The wire pull of a stove's ash drawer gets warm and is thin to hold. Cover it where the fingers go.

The wire is 3 mm thick. Measure from its pivot with the pull upright. Two legs rise 10 mm in front of the pivot: 8 mm from the middle at 5 mm below the pivot, 13.8 mm at 55 mm above it and 15.2 mm at 95 mm. A half circle joins them on top. Below, each leg is cranked back to the pivot, where its end turns outward into a steel ear. The two ears stand 22 mm apart inside, and reach 7.5 mm in front of the pivot and 12 mm above it.

When the pull is swung level, the bare legs must land on metal stops that reach 7.5 mm up the leg from the pivot. Folded back, the pull leans against the stove's warm steel wall. Fingers pull with up to 100 N, and press down with up to 20 N when it is level. Ash, grease and washing-up water get on it. 50,000 are needed each year.

Fingers hook anywhere round the loop, so the cover is one unbroken tube from leg to leg. I use black silicone: it stands warmth, grease and water, and it is soft where the pull leans on the wall.

It is moulded straight onto the bent wire, because a ready-made tube would have to be threaded round the tight cranks. The mould parts in the plane of the loop.

The outside is 4.6 mm, a wall of 0.8 mm round the wire. This rounds off the grip and keeps skin off the metal.

On each side the first 33 mm of wire, measured from its end, stay bare. The cover therefore starts about 12.5 mm above the pivot, beyond the stops, and the legs land metal on metal. The mould's steel also shuts on this bare wire.

Folding back sets this length. The cover is too wide to go between the ears, so it must pass over them, and they reach 12 mm above the pivot. With only 30 mm bare it would start at 9.5 mm: its ends would meet the ears after about 4°, and be pinched by nearly 0.5 mm before the loop reaches the wall at 9°.

CAD program (CadQuery, mm):

```python
"""Sleeve."""

import math

import cadquery as cq

WIRE_D, SLEEVE_D, SLEEVE_BARE, LOOP_OUT = 3, 4.6, 33, 10
LOOP = [(18, 0, 0), (9.1, 0, 0), (8, -LOOP_OUT, -5), (13.8, -LOOP_OUT, 55), (15.2, -LOOP_OUT, 95)]
LOOP_BENDS = [3, 3, 60]

points = [cq.Vector(*p) for p in LOOP]
legs = [b - a for a, b in zip(points, points[1:])]
turns = [a.getAngle(b) for a, b in zip(legs, legs[1:])]
setbacks = [r * math.tan(turn / 2) for r, turn in zip(LOOP_BENDS, turns)]

# The sleeve starts SLEEVE_BARE along the wire, on the leg after the second bend, and passes over the ears
saved = sum(2 * s - r * turn for s, r, turn in zip(setbacks[:2], LOOP_BENDS, turns))
along = SLEEVE_BARE - legs[0].Length - legs[1].Length + saved
start = points[2] + legs[2].normalized() * along
bend_start = points[3] - legs[2].normalized() * setbacks[2]
bend_end = points[3] + legs[3].normalized() * setbacks[2]
top = points[4]


def sleeve_path():
    return (
        cq.Workplane("XZ", origin=(0, -LOOP_OUT, 0))
        .moveTo(start.x, start.z)
        .lineTo(bend_start.x, bend_start.z)
        .tangentArcPoint((bend_end.x, bend_end.z), relative=False)
        .lineTo(top.x, top.z)
        .tangentArcPoint((-top.x, top.z), relative=False)
        .lineTo(-bend_end.x, bend_end.z)
        .tangentArcPoint((-bend_start.x, bend_start.z), relative=False)
        .lineTo(-start.x, start.z)
        .wire()
    )


path = sleeve_path()
sleeve = (
    cq.Workplane(cq.Plane(origin=start, xDir=(0, 1, 0), normal=legs[2]))
    .circle(SLEEVE_D / 2)
    .circle(WIRE_D / 2)
    .sweep(path)
)

result = sleeve
```
